The probe on an inspection drone is pushed onto a wall by a sprung plunger. This part guides the plunger in an aluminium barrel. Datum: the barrel's flat inner floor, x toward the wall.
- Barrel: a 13 mm bore runs 26 mm back from the floor, then narrows to 11 mm.
- Plunger: aluminium stem 9.85 mm in diameter. Its shoulder stands at x 19 mm when out, and must be stopped after 16 mm of travel.
- Push spring: 18 mm outside, 15.2 mm inside, 7 to 41 N. Its rear end must stay centred, at x 1 mm.
- A rubber ring with a 20 mm bore lies on the same floor.
- Side load: 9.2 N on the plunger during a 25 N push, taken at x 43 mm, as if fully out. It must not jam.
- No lubrication; gel and drizzle nearby. 60 a year.

Jamming decides the length. The bush guides over 28.5 mm, so 9.2 N acting 40 mm ahead of its front end gives reactions of about 22 and 13 N. At a friction of 0.2 they hold back 7 N of a push of some 23 N along the stem, and the plunger keeps moving. Acetal runs dry on aluminium and doesn't mind water.

The body is 13.06 mm in diameter, a light press in the barrel, and the bore is reamed to 10 mm. A flange 19 mm across and 1 mm thick rests on the floor inside the rubber ring. The spring sits on it, and so also keeps the bush in.

In front, a 14.6 mm pilot 2 mm long centres the spring. Its end face lies at x 3 mm, where it meets the plunger's shoulder after exactly 16 mm. The bush is turned and parted off, and the pilot is cut in a second chucking.

The model, in FreeCAD:

```python
"""Slide bush. Guides the plunger; the push spring sits on its flange and keeps it in"""

import FreeCAD as App
import Part
from FreeCAD import Vector

BUSH_D = 13
BUSH_LONG = 25.5
BUSH_FLANGE = 1
STEM_D = 10
SPRING_SEAT_D, SPRING_PILOT_D, SPRING_PILOT = 19, 14.6, 2
BUSH_OUT = [(BUSH_D - 0.8, -BUSH_LONG), (BUSH_D + 0.06, -BUSH_LONG + 0.6), (BUSH_D + 0.06, 0), (SPRING_SEAT_D, 0), (SPRING_SEAT_D, BUSH_FLANGE),
            (SPRING_PILOT_D, BUSH_FLANGE), (SPRING_PILOT_D, BUSH_FLANGE + SPRING_PILOT)]


def turned(outside, inside):
    """Revolves a profile of (diameter, place) about X: the outside, then the bore, both in rising order."""
    points = [Vector(p, d / 2, 0) for d, p in [*outside, *reversed(inside)]]
    face = Part.Face(Part.makePolygon([*points, points[0]]))
    return face.revolve(Vector(0, 0, 0), Vector(1, 0, 0), 360)


bush = turned(BUSH_OUT, [(STEM_D, -BUSH_LONG), (STEM_D, BUSH_OUT[-1][1])])

result = bush
Part.show(result)
```
